A vertical ball screw is fixed at its top and needs a bearing at its foot that lets it grow in length. This block holds that bearing on the head's base plate.

From the screw's axis:
- Bearing 8 x 22 x 7 mm, fitted from below and held on the screw by a ring. The screw above it is 12 mm thick.
- The base plate's seat is a flat 21 mm behind, in a shallow recess 38 mm wide with straight side walls. Screws can come through the plate from its back.
- The moving slide passes 19 mm in front.
- A rubber stop ring, 24 mm outside and 14 mm inside, sits on top of the block. In a runaway the drive presses the slide onto it with 615 N.
- The bearing must be able to slide at least 0.5 mm.
- Yearly need: 150.

The block has to place a bearing square to a seat and take a blow, in a narrow space. It is milled from 6061, bored from below and then faced.

The width is 38 mm, so the recess's walls centre it. It reaches 17 mm forward, which leaves 2 mm to the moving slide and 6 mm of metal in front of the bearing.

The bearing's bore is 22 mm and 8 mm deep for a 7 mm ring. It is open below, so the ring can slide down as the screw warms, and 1 mm stays free above it. Above it stays a 4 mm roof with a 17 mm hole that clears the 12 mm screw. The stop ring sits on this roof.

Two M4 threads, 28 mm apart at half height, hold the block from behind. The 615 N at 21 mm give 12.9 N m. Over the 6 mm to the lower edge, that is about 1,080 N a screw, within an M4's preload.

The part in CadQuery (millimetres):

```python
"""Foot block."""

import cadquery as cq

SIDES = (-1, 1)
PITCH = {3: 0.5, 4: 0.7, 5: 0.8, 6: 1, 8: 1.25, 16: 2}
LEAD_IN = 0.5
MODULE = 40
CARRIAGE_TOP = 51
BEAM_Y = 270
BEAM_BACK = BEAM_Y + MODULE / 2
Z_BASE_Y = BEAM_BACK - CARRIAGE_TOP
Z_SEAT = Z_BASE_Y - 10
SCREW_Y = 208
FOOT_BLOCK_H, FOOT_BLOCK_W, FOOT_BLOCK_SCREW = 12, 38, 14
PAIR_W = 16
Z_BLOCK_FRONT = 17
BEARINGS = {"6901": (12, 24, 6, 15.8), "6202": (15, 35, 11, 21.4), "608": (8, 22, 7, 12.5), "7000": (10, 26, PAIR_W, 15.1)}  # bore, outside, width, inner ring


def tapped(body, points, m, depth):
    """Blind threads; the tap drill goes three pitches deeper."""
    return body.pushPoints(points).cboreHole(round(m - PITCH[m], 1), m, depth, depth + 3 * PITCH[m])


Z_BLOCK_Y = (-Z_BLOCK_FRONT, Z_SEAT - SCREW_Y)

# the ball screw's floating bearing slides in it; its top lies on z = 0
body = (
    cq.Workplane("XY")
    .box(FOOT_BLOCK_W, Z_BLOCK_Y[1] - Z_BLOCK_Y[0], FOOT_BLOCK_H, centered=(True, False, False))
    .translate((0, Z_BLOCK_Y[0], -FOOT_BLOCK_H))
    .faces("<Z")
    .workplane(origin=(0, 0, -FOOT_BLOCK_H))
    .cboreHole(17, BEARINGS["608"][1], BEARINGS["608"][2] + 1)
    .faces("<Z")
    .edges("%CIRCLE")
    .chamfer(LEAD_IN)
)
body = tapped(
    body.faces(">Y").workplane(origin=(0, Z_BLOCK_Y[1], -FOOT_BLOCK_H / 2)),
    [(s * FOOT_BLOCK_SCREW, 0) for s in SIDES],
    4,
    9,
)

result = body
```
